A 6 mm signal cable rises from the top of a motor's encoder cover, and the piece wanted here leads it out, seals it and takes a tug of 50 N. Heights count from the piece's underside, which lies on a gasket on a flat 25 mm wide, with M2.5 threads 9.3 mm either side of the cable. Square to the line of the threads, the flat ends 6.4 mm from the cable's axis on one side, where the motor's power hood stands at 6.5 mm, and 6.5 mm from it on the other. The cable comes up through a window in the flat, 9.4 mm long toward the threads and 6.2 wide. The cable already carries a brass ring 2.5 mm high and 6.3 across, with two ears, 12.3 mm across and 1 thick, that rests on the gasket; on it stands a rubber bush, bored 5.5 mm before the cable stretches it, 9.8 mm across up to a height of 4.8 and 8.6 from there to 8.2. Nothing may rise more than 15 mm. The place sees water jets and 90 °C, the plastic must not carry a flame, and 60,000 are made a year.

The shape is all steps and pockets, so I mould it in flame-retardant PBT with 30% glass, opening at the underside.

A stepped bore takes the bush. Its shoulder is at 4.5 mm, while the bush's foot is 4.8 mm high, so tightening the screws forces the shoulder 0.3 mm into the rubber. Only the ears lie under the shoulder, for the ring itself is 6.3 mm across and the shoulder starts at 8.6, so elsewhere the foot bends more than it is squeezed, and the neck has to seal. It does: the cable swells the neck from 8.6 mm to about 8.9, and the bore round it narrows upward from 8.6 mm to 8.5.

The ring's ears lie in a slot 1.2 mm wide, 12.5 long and 2.5 deep, which the gasket and the cover shut from below. Pull and twist then go into plastic rather than rubber, and push goes through the gasket into the cover. At 50 N the ears press on about 2.4 mm², or 21 MPa, which this material bears.

The block is 12.4 × 24.6 mm and 9.2 high. Its ends slope down to screw seats at 6.2 mm, in pockets open to the outside so that water runs off. Four blind holes from below, about 2 mm wide, keep the walls even.

The model, in FreeCAD:

```python
"""Encoder outlet."""

import math
import FreeCAD as App
import Part
from FreeCAD import Vector

DRAFT = 1
SMALL_HOLE = 2.9
CRIMP_L, CRIMP_T, CRIMP_BITE, CRIMP_EAR = 2.5, 0.5, 0.7, 3  # the ring is closed by CRIMP_BITE under the cable's diameter
OUTLET_L = 12.4
OUTLET_W = 24.6
OUTLET_H = 9.2
OUTLET_R = 3
OUTLET_DRAFT = 2
OUTLET_EDGE_R = 0.8
OUTLET_SCREW_Y = 9.3
OUTLET_SEAT_H = 6.2
OUTLET_POCKET_R = 3.2
OUTLET_TOP_W = 20  # its ends slope down to the screws' seats
SIGNAL_CABLE_D = 6
BUSH_NECK_D = 8.6
BUSH_FOOT_D = 9.8
BUSH_FOOT_H = 4.5
EAR_PLAY = 0.1


def lean(height, angle):
    return height * math.tan(math.radians(angle))


OUTLET_SCREWS = [(0, side * OUTLET_SCREW_Y) for side in (-1, 1)]


def rectangle(length, width, z):
    x, y = length / 2, width / 2
    return Part.makePolygon([Vector(-x, -y, z), Vector(x, -y, z), Vector(x, y, z), Vector(-x, y, z), Vector(-x, -y, z)])


def rounded_rectangle(length, width, r, z):
    x, y = length / 2, width / 2
    d = r * (1 - math.sqrt(0.5))
    return Part.Wire([
        Part.LineSegment(Vector(-x + r, -y, z), Vector(x - r, -y, z)).toShape(),
        Part.Arc(Vector(x - r, -y, z), Vector(x - d, -y + d, z), Vector(x, -y + r, z)).toShape(),
        Part.LineSegment(Vector(x, -y + r, z), Vector(x, y - r, z)).toShape(),
        Part.Arc(Vector(x, y - r, z), Vector(x - d, y - d, z), Vector(x - r, y, z)).toShape(),
        Part.LineSegment(Vector(x - r, y, z), Vector(-x + r, y, z)).toShape(),
        Part.Arc(Vector(-x + r, y, z), Vector(-x + d, y - d, z), Vector(-x, y - r, z)).toShape(),
        Part.LineSegment(Vector(-x, y - r, z), Vector(-x, -y + r, z)).toShape(),
        Part.Arc(Vector(-x, -y + r, z), Vector(-x + d, -y + d, z), Vector(-x + r, -y, z)).toShape(),
    ])


def pocket_outline(r, z):
    """Round about the screw at +y, open past the outlet's end."""
    y, end = OUTLET_SCREW_Y, OUTLET_W / 2 + 1
    arc = Part.Arc(Vector(-r, y, z), Vector(0, y - r, z), Vector(r, y, z)).toShape()
    sides = Part.makePolygon([Vector(r, y, z), Vector(r, end, z), Vector(-r, end, z), Vector(-r, y, z)])
    return Part.Wire([arc] + sides.Edges)


def ear_span(jacket):
    return jacket - CRIMP_BITE + 2 * (CRIMP_T + CRIMP_EAR)


inset = lean(OUTLET_H, OUTLET_DRAFT)
outlet = Part.makeLoft([
    rounded_rectangle(OUTLET_L, OUTLET_W, OUTLET_R, 0),
    rounded_rectangle(OUTLET_L - 2 * inset, OUTLET_W - 2 * inset, OUTLET_R - inset, OUTLET_H),
], True, True)
outlet = outlet.makeFillet(OUTLET_EDGE_R, [e for e in outlet.Edges if e.CenterOfMass.z > OUTLET_H - 0.01])

# the sloping ends
slope = Part.Face(Part.makePolygon([
    Vector(-OUTLET_L, OUTLET_TOP_W / 2, OUTLET_H),
    Vector(-OUTLET_L, OUTLET_W / 2, OUTLET_SEAT_H - 0.5),
    Vector(-OUTLET_L, OUTLET_W / 2, OUTLET_H),
    Vector(-OUTLET_L, OUTLET_TOP_W / 2, OUTLET_H),
])).extrude(Vector(2 * OUTLET_L, 0, 0))
outlet = outlet.cut(slope).cut(slope.rotated(Vector(0, 0, 0), Vector(0, 0, 1), 180))

# the screws' pockets break out at the ends
pocket = Part.makeLoft([
    pocket_outline(OUTLET_POCKET_R - lean(OUTLET_H - OUTLET_SEAT_H, OUTLET_DRAFT), OUTLET_SEAT_H),
    pocket_outline(OUTLET_POCKET_R, OUTLET_H),
], True, True)
outlet = outlet.cut(pocket).cut(pocket.rotated(Vector(0, 0, 0), Vector(0, 0, 1), 180))

neck_h = OUTLET_H - BUSH_FOOT_H
outlet = outlet.cut(Part.makeCone(BUSH_FOOT_D / 2 + 0.1, BUSH_FOOT_D / 2, BUSH_FOOT_H))
outlet = outlet.cut(Part.makeCone(BUSH_NECK_D / 2, BUSH_NECK_D / 2 - lean(neck_h, DRAFT), neck_h, Vector(0, 0, BUSH_FOOT_H)))

# the crimp ring's ears are shut in this slot by the cover, against pull, push and twist
slot_l = 2 * (CRIMP_T + EAR_PLAY)
slot_w = ear_span(SIGNAL_CABLE_D) + 2 * EAR_PLAY
inset = lean(CRIMP_L, DRAFT)
outlet = outlet.cut(Part.makeLoft([
    rectangle(slot_l, slot_w, 0),
    rectangle(slot_l - 2 * inset, slot_w - 2 * inset, CRIMP_L),
], True, True))

for x, y in OUTLET_SCREWS:
    outlet = outlet.cut(Part.makeCone(SMALL_HOLE / 2 + lean(OUTLET_SEAT_H, DRAFT), SMALL_HOLE / 2, OUTLET_SEAT_H, Vector(x, y, 0)))

for x in (-3.6, 3.6):  # cored for an even wall
    for y in (-7.5, 7.5):
        outlet = outlet.cut(Part.makeCone(1.1, 1, OUTLET_SEAT_H - 1.6, Vector(x, y, 0)))

result = outlet
Part.show(result)
```
